The outer half of a guide robot's pointing arm is the side that visitors see and touch. It closes on an inner half along a flat joint plane, and that half takes its outline from this one. Screws of 2.9 mm come through the inner half, in mm down the arm from the shoulder axis and across it: −26 and ±24, 150 and ±40, 262 and ±28. A glowing bar, 204 × 10 with a flange behind, shows at 140, and a tinted badge, 35 × 46 × 2, at 349. LED tape inside lights both. It may stand out 40 mm from the joint plane. A hand may pull outward with 100 N at the badge, and the surface is wiped daily. The same piece serves left and right: 2,000 a year.

A smooth, rounded shell with screw posts inside calls for injection moulding: ABS, 2.5 mm thick, painted.

The plan is 431 mm long, 137 across below the shoulder and 85 at the hand, drawn in tangent arcs. It is 16 mm deep, with sides leaning 2 degrees for release and an 11 mm round on the outer edge, so nothing catches a sleeve. It is symmetrical about its length, so one tool serves both arms.

Six posts meet the screws. Their walls grow from about 1.45 mm at the tip to 1.75 mm at the root, 0.7 of the skin, to keep sink marks faint. A 100 N pull at the badge loads each screw at 262 with 100 × 199/112/2 = 89 N, to be proved by a pull test.

The bar's slot has 0.15 mm of play all round. The hand is dished by 1.5 mm to seat the badge, and the inside follows it so that the wall stays even. A smaller opening behind the badge lets the light through and leaves a ledge for the glue.

CAD program (build123d, mm):

```python
"""Arm outer."""

import functools
import math
from build123d import *

WALL = 3
DRAFT = 0.6
PIN_DRAFT = 0.6
COVER_SCREW = 3.5
GUSSET_T = 1
GUSSET_SLOPE = 20
ARM_OUTER_H = 16
ARM_WALL = 2.5
ARM_TOP, ARM_TOP_R = 20, 66  # its round top: centre below the shoulder axis, and radius
ARM_FLANK = [(ARM_TOP_R, 84), (480, 17.5), (-810, -13)]  # radius and angle of each arc on the way down
LIGHT_AT, LIGHT_L, LIGHT_W, BADGE_AT, BADGE_L, BADGE_W = 140, 204, 10, 349, 46, 35
UP = (Align.CENTER, Align.CENTER, Align.MIN)
SIDES = (-1, 1)


def tan(degrees):
    return math.tan(math.radians(degrees))


def polar(radius, degrees):
    return radius * math.cos(math.radians(degrees)), radius * math.sin(math.radians(degrees))


def reach(body, start, way):
    """How far it is from start along way to the surface of body."""
    line = Axis(start, way)
    return min(d for p, _ in body.solid().find_intersection_points(line) if (d := (p - line.position).dot(line.direction)) > 0.5)


def bosses(skin, seats, way, screw=COVER_SCREW, wall=WALL, hole=None, gussets=(0, 90)):
    """Cored screw bosses that grow from the wall of skin and end at seats; way points from a seat to the wall.
    Each angle in gussets gives a pair of them; 0 is level."""
    pilot, outer = hole or round(0.8 * screw, 1), 0.9 * screw
    with BuildPart() as posts:
        for seat in seats:
            depth, plane = reach(skin(wall), seat, way), Plane(seat, x_dir=(1, 0, 0) if way[2] else Vector(way).cross(Vector(0, 0, 1)), z_dir=way)
            with Locations(plane):
                Cone(outer, outer + (depth + 12) * tan(DRAFT), depth + 12, align=UP)
            for turn in gussets:
                for z, half in ((1.5, outer - 0.4), (depth + 12, outer + (depth + 10) * tan(GUSSET_SLOPE))):
                    with BuildSketch(plane.offset(z)):
                        Rectangle(2 * half, GUSSET_T + 2 * z * tan(DRAFT), rotation=turn)
                loft(ruled=True)
            with Locations(plane):
                Cone(pilot / 2, pilot / 2 - (depth - 0.3) * tan(PIN_DRAFT), depth - 0.3, align=UP, mode=Mode.SUBTRACT)
        add(skin(wall / 2), mode=Mode.INTERSECT)
    return posts.part


ABOVE = (0, 0, 1)
ARM_SCREWS = [(-26, -24), (-26, 24), (150, -40), (150, 40), (262, -28), (262, 28)]


def arm_plan(inset=0):
    """Round at the shoulder, drawn in at the wrist, round at the hand: four tangent arcs on each side."""
    point, heading, edges = Vector(ARM_TOP - ARM_TOP_R + inset, 0), 90, []
    for radius, turn in ARM_FLANK + [(None, None)]:
        if radius is None:  # the hand closes on the middle line
            radius, turn = point.Y / math.cos(math.radians(heading)) + inset, heading + 90
        hub = point + Vector(*polar(radius - inset, heading - 90))
        arc = [hub + Vector(*polar(radius - inset, heading + 90 - turn * k / 2)) for k in range(3)]
        edges += [Edge.make_three_point_arc(*[Vector(p.X, side * p.Y) for p in arc]) for side in SIDES]
        point, heading = arc[-1], heading - turn
    return Face(Wire(edges))


@functools.cache
def arm_body(height, edge, inset=0):
    """Half an arm on its joint plane, with a rounded edge."""
    with BuildPart() as body:
        with BuildSketch():
            add(arm_plan(inset))
        extrude(amount=height - inset, taper=2)
        fillet(body.faces().sort_by(Axis.Z)[-1].edges(), edge - inset)
    return body.part


def arm_outer_body(inset=0):
    return arm_body(ARM_OUTER_H, 11, inset)


DISH_AT, DISH_L, DISH_W, DISH_DEPTH = 333, 82, 60, 1.5


@functools.cache
def make_arm_outer():
    with BuildPart() as shell:
        add(arm_outer_body())
        add(arm_outer_body(ARM_WALL), mode=Mode.SUBTRACT)
        add(bosses(arm_outer_body, [(x, y, 0) for x, y in ARM_SCREWS], ABOVE, 2.9, ARM_WALL, gussets=()))
        with BuildSketch(Plane.XY.offset(ARM_OUTER_H - ARM_WALL)):  # the hand is dished
            with Locations((DISH_AT, 0)):
                SlotOverall(DISH_L + 2, DISH_W + 2)
        extrude(amount=-DISH_DEPTH, taper=60)
        with BuildSketch(Plane.XY.offset(ARM_OUTER_H)):
            with Locations((DISH_AT, 0)):
                SlotOverall(DISH_L, DISH_W)
        extrude(amount=-DISH_DEPTH, taper=70, mode=Mode.SUBTRACT)
        with BuildSketch():
            with Locations((LIGHT_AT, 0)):
                SlotOverall(LIGHT_L + 0.3, LIGHT_W + 0.3)
            with Locations((BADGE_AT, 0)):
                SlotOverall(BADGE_L - 10, BADGE_W - 10, rotation=90)
        extrude(amount=ARM_OUTER_H, mode=Mode.SUBTRACT)
    return shell.part


result = make_arm_outer()
```
